This gear moves a saw carriage round a ring track. It sits on the slew motor's upright shaft and meshes with a fixed ring gear.

- Ring gear: module 3, 240 external teeth, 20-degree pressure angle, 3 mm thick. The centres are 390 mm apart, adjustable by 2 mm either way.
- Heights from the shaft's lower end: ring gear from 4 to 7 mm; motor shelf from 33 mm; a plate edge 10 mm below.
- Shaft: 12 mm in diameter, with a flat 5 mm from its axis.
- The carriage may ride a few millimetres high or low.
- Torque on the carriage: 45 N m at peak, at 15 degrees a second.
- Outdoors, with sawdust. Two a year.

The ring gear's pitch radius is 360 mm, which leaves 30 mm for this one: 20 teeth of module 3. That is above the 17 at which a 20-degree tooth starts to be undercut, so a standard hob cuts it. Backlash of 0.3 mm is taken from the tooth thickness, and the adjustable centres set the rest.

The ratio of 12 leaves 45 ÷ 12 = 3.75 N m on the shaft and 125 N at the teeth. On the ring gear's 3 mm of contact that is about 43 MPa, light work for C45. I blacken and oil it against rust: the black layer alone hardly protects outdoors, so the oil is wiped on afresh after wet work.

The teeth are 12 mm wide, four times the ring gear's thickness, so they stay in mesh if the carriage rides high or low. Above them a 28 mm hub brings the length to 26 mm, 7 mm short of the shelf. It has 8 mm of wall for an M5 set screw on the shaft's flat.

CAD program (CadQuery, mm):

```python
"""Pinion."""

from math import acos, cos, degrees, pi, radians, sin, tan
import cadquery as cq

MODULE = 3
PINION_TEETH = 20
BACKLASH = 0.3
PINION_W, PINION_L, PINION_HUB, PINION_BORE, PINION_SET = 12, 26, 28, 12, 19


def polar(r, angle):
    return r * cos(radians(angle)), r * sin(radians(angle))


def flank(teeth):
    """Root, base, middle and tip of an involute flank, as (radius, degrees from the tooth's middle)."""
    pitch_r, pressure = MODULE * teeth / 2, radians(20)
    base, root, tip = pitch_r * cos(pressure), pitch_r - 1.25 * MODULE, pitch_r + MODULE
    involute = lambda a: tan(a) - a
    half = lambda r: degrees((pi * MODULE / 2 - BACKLASH) / (2 * pitch_r) + involute(pressure) - involute(acos(min(1, base / r))))
    low = max(base, root)
    return [(r, half(r)) for r in (root, low, (2 * low + tip) / 3, tip)]


def pinion_blank():
    return (
        cq.Workplane("XY")
        .circle(MODULE * (PINION_TEETH + 2) / 2)
        .extrude(PINION_W)
        .faces(">Z")
        .workplane()
        .circle(PINION_HUB / 2)
        .extrude(PINION_L - PINION_W)
        .edges(">Z")
        .chamfer(0.5)
        .faces(">Z")
        .workplane()
        .hole(PINION_BORE)
    )


step, side = 360 / PINION_TEETH, flank(PINION_TEETH)
near, far = [polar(r, a) for r, a in side], [polar(r, step - a) for r, a in side]
gap = (
    cq.Workplane("XY")
    .moveTo(*near[1])
    .lineTo(*near[0])
    .lineTo(*far[0])
    .lineTo(*far[1])
    .threePointArc(far[2], far[3])
    .lineTo(*polar(side[3][0] + MODULE, step / 2))
    .lineTo(*near[3])
    .threePointArc(near[2], near[1])
    .close()
    .extrude(PINION_W)
)
gaps = (
    cq.Workplane("XY")
    .polarArray(0, 0, 360, PINION_TEETH)
    .eachpoint(lambda loc: gap.val().moved(loc))
)
set_hole = (
    cq.Workplane("YZ", origin=(-PINION_HUB / 2, 0, PINION_SET))
    .circle(5 / 2)
    .extrude(PINION_HUB / 2)
)

result = pinion_blank().cut(gaps).cut(set_hole)
```
